A hollow shaft carries an oval cam with a thin ball bearing pressed on it, and a support bearing just in front. When the gear is driven backward, the cam's bearing is pushed forward and could creep off. This part prevents that.

- Shaft journal: 40 mm.
- Cam: 45.6 by 44.5 mm, its front face (the datum) flush with its bearing's inner ring.
- Support bearing: rear face 0.5 mm in front of the datum. Its inner ring turns with the shaft and reaches 44.2 mm diameter; its outer ring starts at 47.8 mm, does not turn with the shaft, and must not be touched.
- Thrust: up to 230 N forward.
- In grease, at up to 5,000 rpm with the shaft.
- 2,000 a year.

The gap is 0.5 mm and both its faces turn together, so a flat ring of 0.5 mm sheet fills it. No surface slides on it, and plain DC01 will do. It is cut by laser and tumbled to take off the burr.

The outside diameter has a limit on either side. It must pass the cam's 45.6 mm lobes to catch the bearing's inner ring, yet stay inside the support bearing's outer ring at 47.8 mm. At 46.5 mm it overlaps the cam's edge by about 0.5 mm at the lobes and 1 mm at the short axis, and clears the outer ring by 0.65 mm all round.

The bore is 40.4 mm, which slips over the journal with 0.2 mm to spare. The 230 N passes through the ring into the support bearing's inner ring.

CAD program (CadQuery, mm):

```python
"""Spacer ring. Lies between the front support bearing and the cam, and keeps the flexible bearing on when the gear is driven back."""

import cadquery as cq

WAVE_INSET = 1.5
HAT_FLEX_Z = -6.5
FRONT_SUPPORT_Z = -7.5
HAT_CAM_Z = HAT_FLEX_Z - WAVE_INSET
SPACER_BORE, SPACER_D, SPACER_T = 40.4, 46.5, FRONT_SUPPORT_Z - HAT_CAM_Z

result = (
    cq.Workplane("XY")
    .circle(SPACER_D / 2)
    .circle(SPACER_BORE / 2)
    .extrude(SPACER_T)
)
```
